- Holds the charging panel at the back of an indoor robot, between its floor plate and the deck above.
- Datum: the floor plate's top, at mid-width, in the plane of the panel's back. Inward is toward the robot's middle.
- Floor plate at height 0 and deck at 151 mm: each has screw holes for M4 at x ±62, 19 mm inward.
- Panel: held by M4 screws at x ±62, height 74.
- Rear cover: four M4 screws come through the panel at x ±62, heights 36 and 112, and need threads.
- Keep clear behind the panel: a switch body 23 mm across at x 0, height 46, 25 deep; contact studs with leads at x ±35, heights 74 and 109.
- Keep clear on the floor plate: a bumper switch within 17 mm of mid-width, 8 mm high with its screws, whose lever reaches out under the panel.
- A circuit board begins 34 mm inward.
- Load: 150 N inward on the panel when the robot backs hard into its dock.
- Quantity: 3,000 a year.

Everything fastens at x ±62 and the middle must stay open for switch and studs, so the bracket is an H. Two legs 20 mm wide stand on those lines, joined by one cross piece from 12 to 26 mm up, which passes 8.5 mm under the panel's switch and 4 mm over the bumper's.

Feet and heads are bent 28 mm inward. They take the screws of floor and deck and stop 6 mm short of the circuit board.

The docking push puts 75 N on each leg, near the middle of its 151 mm: 2.8 N m. At the nut's hole 14.6 mm of width is left, which gives 129 MPa in 3 mm sheet. In 2 mm it would be 291 MPa, and S235 would yield.

The bracket is laser cut and bent, with no tool of its own, then zinc plated. All ten threads are M4 clinch nuts in 5.4 mm holes, so nobody has to hold a nut behind the panel.

CAD program (build123d, mm):

```python
"""Rear bracket."""

from build123d import *

FLOOR_Z, FLOOR_T = 70, 6
PLATE_T = 3
DECK_Z = 227
FLOOR_TOP = FLOOR_Z + FLOOR_T
CLINCH_HOLE = 5.4  # for an M4 clinch nut


def two(x, y):
    return [(-x, y), (x, y)]


def four(x, y):
    return two(x, -y) + two(x, y)


DOCK_Z = 150
REAR_SCREWS = four(62, 38)


def holes(d, places, z=0, depth=40):
    with Locations(*[(x, y, z) for x, y in places]):
        Cylinder(d / 2, depth, mode=Mode.SUBTRACT)


def front(y, z=0):
    """A plane that faces outward, to the panel at the robot's back, with its x to the right and its y up."""
    return Plane((0, y, z), x_dir=(1, 0, 0), z_dir=(0, -1, 0))


PANEL_HOLES = REAR_SCREWS
BRACKET_LEG = 20
BRACKET_FOOT = 28
BRACKET_BAR = 12
FRONT_PANEL_Y = -222
REAR_PANEL_Y = 249
DOCK_SCREWS = two(PANEL_HOLES[1][0], 0)
BRACKET_SCREWS = two(62, FRONT_PANEL_Y + 19) + two(62, REAR_PANEL_Y - 19)


def moved(places, at):
    return [(x + at[0], y + at[1]) for x, y in places]


def bent(plane, points, t, width):
    """A strip along the points of its middle line, bent to an inside radius of one thickness."""
    with BuildPart() as strip:
        with BuildSketch(plane):
            with BuildLine():
                FilletPolyline(*points, radius=1.5 * t)
            trace(line_width=t)
        extrude(amount=width / 2, both=True)
    return strip.part.clean()


def pierce(face, d, places):
    with Locations(*[face.location * Pos(x, y) for x, y in places]):
        Cylinder(d / 2, 3 * PLATE_T, mode=Mode.SUBTRACT)


def panel_bracket(bar):
    """An H that stands between floor plate and lidar deck; bar: the height of its cross piece."""
    t, width, top = PLATE_T, 2 * PANEL_HOLES[1][0] + BRACKET_LEG, DECK_Z - FLOOR_TOP
    with BuildPart() as bracket:
        add(bent(Plane.YZ, [(BRACKET_FOOT, t / 2), (t / 2, t / 2), (t / 2, top - t / 2), (BRACKET_FOOT, top - t / 2)], t, width))
        with BuildSketch(Plane.XZ):
            with Locations((0, BRACKET_BAR - top / 2), (0, BRACKET_BAR + bar + top / 2)):
                RectangleRounded(width - 2 * BRACKET_LEG, top, 3)
        extrude(amount=-BRACKET_FOOT, mode=Mode.SUBTRACT)
        fillet(bracket.edges().filter_by(Axis.Z).group_by(Axis.Y)[-1], 3)
        pierce(front(0, DOCK_Z - FLOOR_TOP), CLINCH_HOLE, PANEL_HOLES)
        holes(CLINCH_HOLE, moved(BRACKET_SCREWS[:2], (0, -FRONT_PANEL_Y)), top / 2, top)
    return bracket.part


with BuildPart() as bracket:
    add(panel_bracket(14))
    pierce(front(0, DOCK_Z - FLOOR_TOP), CLINCH_HOLE, DOCK_SCREWS)

result = bracket.part
```
